This part spaces the balls of a server slide and travels half as far as the server. Lengths run back from the front guide's rear face, heights from the server's side, in mm.

- Balls: 4 mm, two rows, centres 28.6 apart at height 4.8. They must stay in when the moving member is away.
- Travel 240; drawn out, the cage touches the guide. A bumper stands at 645.8.
- Moving member: 26 wide, legs to height 7.2, a leaf 20 wide to 6.2. Drawn out, its full section ends at 160.8.
- Fixed member: web at 9.8; on its centre line nuts 7.9 across hang to 7.8 and screw ends to 7.5.
- Load, drawn out: 221 N, 196 in front of the datum. Keep the worst ball under 210 N.
- A pawl on the guide, 4 wide, drops to height 6.6 between 4.4 and 8 to park the cage.
- 100,000 a year, greased.

Only balls in front of 160.8 carry the drawn-out server, so they are not spaced evenly. Each row has 16: twelve at 14 mm pitch from 6 to 160, then four at 59 mm. The worst takes 61.6 N·m × 77 mm / 28,028 mm² + 221 / 12 = 188 N. Even spacing would leave six bearing, with about 360 N on the worst.

The cage itself carries next to nothing. It is 0.5 mm galvanised steel, punched in the coil, rolled and cut to 404 mm, which fits between guide and bumper at both ends of travel.

Its legs stand 26.4 mm apart inside, round the moving member. The pockets are 3.9 mm, smaller than the balls, so these cannot drop inwards when the member is out.

The floor has to pass between leaf and screws. A trough along the middle lies at 6.6 to 7.1, 0.4 mm from each, and the floor rises beside it to clear the member's legs. An eye of 5 × 4 mm in the trough takes the pawl.

The part in FreeCAD (millimetres):

```python
"""Ball cage."""

from math import cos, radians, sin

import FreeCAD as App
import Part
from FreeCAD import Vector

JOGGLE = 45
CATCH_L = 8
PAWL_W = 4
PAWL_L = 3.6
BALL_Z = 4.8
BALL_YS = [6 + 14 * i for i in range(12)]  # close together where the inner member bears when it is right out
BALL_YS += [BALL_YS[-1] + 59 * i for i in range(1, 5)]
CAGE_T, CAGE_R, CAGE_FLOOR, CAGE_TOP, CAGE_X, CAGE_EDGE, CAGE_TAIL, TROUGH, BALL_HOLE = 0.5, 0.4, 6.6, 8.65, 13.7, 1.9, 8, 4, 3.9
CAGE_L = BALL_YS[-1] + CAGE_TAIL
EYE_Y, EYE_L, EYE_W = CATCH_L - PAWL_L, 4, PAWL_W + 1  # the guide's pawl drops in here


def joggle(t, r, rise):
    """The straight between two opposite bends that step a sheet by rise, and the length that the step takes."""
    a = radians(JOGGLE)
    straight = (rise - (2 * r + t) * (1 - cos(a))) / sin(a)
    return straight, (2 * r + t) * sin(a) + straight * cos(a)


def bend(x, z, r, start, end):
    """Three points on the arc of radius r about x, z, from the angle start to the angle end."""
    angles = [radians(a) for a in (start, (start + end) / 2, end)]
    return [Vector(x + r * cos(a), 0, z + r * sin(a)) for a in angles]


CAGE_RUN = joggle(CAGE_T, CAGE_R, CAGE_TOP - CAGE_T - CAGE_FLOOR)[1]  # the trough passes under the nuts
OUTER_R = CAGE_R + CAGE_T

# the bent sheet: out along its underside, back along its upper side
outline = [
    [Vector(0, 0, CAGE_FLOOR)],
    bend(TROUGH, CAGE_FLOOR + OUTER_R, OUTER_R, -90, -90 + JOGGLE),
    bend(TROUGH + CAGE_RUN, CAGE_TOP - OUTER_R, CAGE_R, 90 + JOGGLE, 90),
    bend(CAGE_X - OUTER_R, CAGE_TOP - OUTER_R, CAGE_R, 90, 0),
    [Vector(CAGE_X - CAGE_T, 0, CAGE_EDGE)],
    [Vector(CAGE_X, 0, CAGE_EDGE)],
    bend(CAGE_X - OUTER_R, CAGE_TOP - OUTER_R, OUTER_R, 0, 90),
    bend(TROUGH + CAGE_RUN, CAGE_TOP - OUTER_R, OUTER_R, 90, 90 + JOGGLE),
    bend(TROUGH, CAGE_FLOOR + OUTER_R, CAGE_R, -90 + JOGGLE, -90),
    [Vector(0, 0, CAGE_FLOOR + CAGE_T)],
]
edges = []
for points, following in zip(outline, outline[1:] + outline[:1]):
    if len(points) == 3:
        edges.append(Part.Arc(*points).toShape())
    edges.append(Part.makeLine(points[-1], following[0]))
half = Part.Face(Part.Wire(edges)).extrude(Vector(0, CAGE_L, 0))

ball_holes = [
    # smaller than the balls, which stay in when the inner member is out
    Part.makeCylinder(BALL_HOLE / 2, 2 * CAGE_T, Vector(CAGE_X - CAGE_T, y, BALL_Z), Vector(1, 0, 0))
    for y in BALL_YS
]
half = half.cut(ball_holes)
cage = half.fuse(half.mirror(Vector(0, 0, 0), Vector(1, 0, 0))).removeSplitter()

eye = Part.makeBox(EYE_W, EYE_L, CAGE_T, Vector(-EYE_W / 2, EYE_Y, CAGE_FLOOR))
eye = eye.makeFillet(CAGE_R, [e for e in eye.Edges if e.BoundBox.ZLength > CAGE_T / 2])
cage = cage.cut(eye)

result = cage
Part.show(result)
```
